This is the rear shell of the robot's waist, seen by everyone who walks behind it. It is white, and 50 are needed a year. It covers a battery and must let cooling air in for a 50 mm fan higher up.

Datum: the waist axis and the underside of the torso floor; y back, z up.
- Upper back shell: its lower edge slopes from z = 175 at y = 33 to z = 188 at y = 76. It offers screw tabs behind (±45, 76, 176).
- Front belly shell: meets yours in the plane y = 33.
- Tray below: its rim is at z = 23, with tabs behind (±85, 44, 33).
- Half outline at the top edge, as x, y: (92, 56), (70, 76). At the bottom: (85, 58), (69, 72).
- The metal frame inside reaches x = ±77 and y = 51.

It takes no load but a hand's push, and comes off for service.

The neighbours fix the edges, so I join their corner points with flat facets and keep a 2 mm wall. That leaves about 6 mm beside the frame and more behind it. The front edge stops 0.2 mm short of the parting plane; the belly's front shell does the same, which makes an even 0.4 mm seam.

Four small screws hold it, two into the upper back and two into the tray, all driven from outside. At each one the wall thickens locally to a 4 mm pad, so the head can sink 2.2 mm and still have material under it.

For air there are five slots, 64 × 4 mm, between z = 48 and 84. Together they open nearly 1,300 mm². They sit low, so the fan draws air up past the battery, and they are narrow enough to keep fingers out.

A mould for 50 shells a year wouldn't pay. Sintered PA12 gives the pads and slots directly, and paint gives the white.

The part in FreeCAD (millimetres):

```python
"""Belly back. z = 0 is the ground here; the underside of the torso floor is at z = 962."""

import math
import FreeCAD as App
import Part
from FreeCAD import Vector

LEFT, RIGHT = 1, -1
WALL, SEAM = 2, 0.4  # printed shells, and the gap between two of them
PAD, TAB_WIDTH, HEAD_SEAT = 4, 7, 2.2  # a shell screw passes a pad of one shell into a tab of the next
BELT = ((50, -96, 1098), (92, -34, 1117), (92, 56, 1144), (70, 76, 1150))
BELLY_FACETS = {
    "side": (BELT[1], BELT[2], (85, 20, 985)), "blade": (BELT[2], BELT[3], (85, 58, 987)), "back": (BELT[3], (0, 76, 1150), (0, 72, 985))}
HEM = 985
CHEST_SPLIT = 33
TRAY_Z = 956
X, Y, Z = Vector(1, 0, 0), Vector(0, 1, 0), Vector(0, 0, 1)


def boss(at, along, d, length):
    return Part.makeCylinder(d / 2, length, at, along)


def sided(thing, side):
    """A point or direction of the left side, on the side asked for."""
    return Vector(side * thing.x, thing.y, thing.z)


def facet(corners):
    """A point of the facet, and its outward normal."""
    a, b, c = [Vector(*corner) for corner in corners]
    normal = (b - a).cross(c - a).normalize()
    return a, normal * math.copysign(1, normal.dot(a - Vector(0, 0, 1200)))


def facet_screws(corners, at):
    """A shell screw on each side of the middle: its point on the skin, and the outward normal there."""
    origin, normal = facet(corners)
    at = at - normal * normal.dot(at - origin)
    return [(sided(at, side), sided(normal, side)) for side in (LEFT, RIGHT)]


def trim(shape, at, normal):
    """Takes away what lies beyond a plane."""
    beyond = Part.makeBox(800, 800, 400, Vector(-400, -400, 0))
    beyond.Placement = App.Placement(at, App.Rotation(Z, normal))
    return shape.cut(beyond)


def belly_form(wall=0):
    form = Part.makeBox(300, 300, 1160 - TRAY_Z, Vector(-150, -150, TRAY_Z + wall))
    for corners in BELLY_FACETS.values():
        at, normal = facet(corners)
        at = at - normal * wall
        for side in (LEFT, RIGHT) if abs(normal.x) > 1e-6 else (LEFT,):
            form = trim(form, sided(at, side), sided(normal, side))
    return form


SHELL_SCREWS = (facet_screws(BELLY_FACETS["back"], Vector(45, 76, 1138))
                + facet_screws(BELLY_FACETS["side"], Vector(85, 44, 995)))

part = belly_form().common(Part.makeBox(300, 300, 300, Vector(-150, CHEST_SPLIT + SEAM / 2, HEM)))
part = trim(part, Vector(*BELT[0]), X.cross(Vector(*BELT[3]) - Vector(*BELT[0])))

# the room inside, less the screw pads
room = belly_form(WALL)
for at, normal in SHELL_SCREWS:
    room = room.cut(boss(at - normal * PAD, normal, TAB_WIDTH + 1, 2 * PAD))
part = part.cut(room)

for at, normal in SHELL_SCREWS:
    part = part.cut(boss(at - normal * HEAD_SEAT, normal, 4.8, 2 * PAD))
    part = part.cut(boss(at, normal * -1, 2.6, PAD + 1))

for k in range(5):  # air inlet
    slot = Part.makeBox(64, 20, 4, Vector(-32, 60, 1010 + 8 * k))
    slot = slot.makeFillet(1.5, [e for e in slot.Edges if abs(e.Length - 20) < 1e-6])
    part = part.cut(slot)

result = part.removeSplitter()
Part.show(result)
```
